When a breaker interrupts a fault, hot gas leaves each arc chamber through a flue. A screen is wanted between the two, to let gas out but hold back the arc. Datum: chamber floor, pole centre (mm).
- Chamber: 25.8 wide at the floor, ceiling at 61.
- Gap for the screen, between the stack of arc plates and the end wall: 1.8 at the floor.
- Flue opening in that wall: 22 wide at most.
- A live copper strap, 19 wide and 2 thick, lies on the floor and passes under the screen.
- The arc plates stand between 4 and 28 above the floor.
- It must insulate at 480 V, stand brief contact with an arc, and drop in from the front without fixings.
- 180,000 a year.

Vulcanised fibre suits this place: it insulates, and it chars rather than melts under a short arc. In 1.5 sheet it fits the 1.8 gap and is cut in one stroke on a steel-rule die.

The outline is 25 x 60.4. This drops into the chamber with 0.4 a side at the floor and 0.6 under the ceiling, and, when centred, laps the flue's edges by at least 1.5, so the gas pressure seats it against the wall.

Four slots, 18 x 3, lie between 6.2 and 28.8 above the floor, opposite the arc plates. Together they open about 208 mm². Above them the sheet is whole. The webs between slots and at the sides are 3.5, stout enough for the die and for handling.

A notch 19.6 x 2.5 at the foot stands astride the strap with 0.3 a side and 0.5 above.

The model, in build123d:

```python
"""Vent baffle."""

from build123d import *

CUT = Mode.SUBTRACT
STRAP_T = 2
LOOP_W = 19
FIBRE = 1.5
CHEEK_H = 60.4
BAFFLE_W = 25
VENT_L, VENT_W, VENT_Z, VENT_PITCH, VENT_COUNT = 18, 3, 17.5, 6.5, 4


def chute_end():
    """The outline of a fibre wall that stands astride the line strap."""
    RectangleRounded(BAFFLE_W, CHEEK_H, 1, align=(Align.CENTER, Align.MIN))
    RectangleRounded(LOOP_W + 0.6, 2 * STRAP_T + 1, 0.5, mode=CUT)


with BuildPart() as baffle:
    with BuildSketch(Plane.XZ):
        chute_end()
        with Locations((0, VENT_Z)), GridLocations(0, VENT_PITCH, 1, VENT_COUNT):
            SlotOverall(VENT_L, VENT_W, mode=CUT)
    extrude(amount=FIBRE / 2, both=True)

result = baffle.part
```
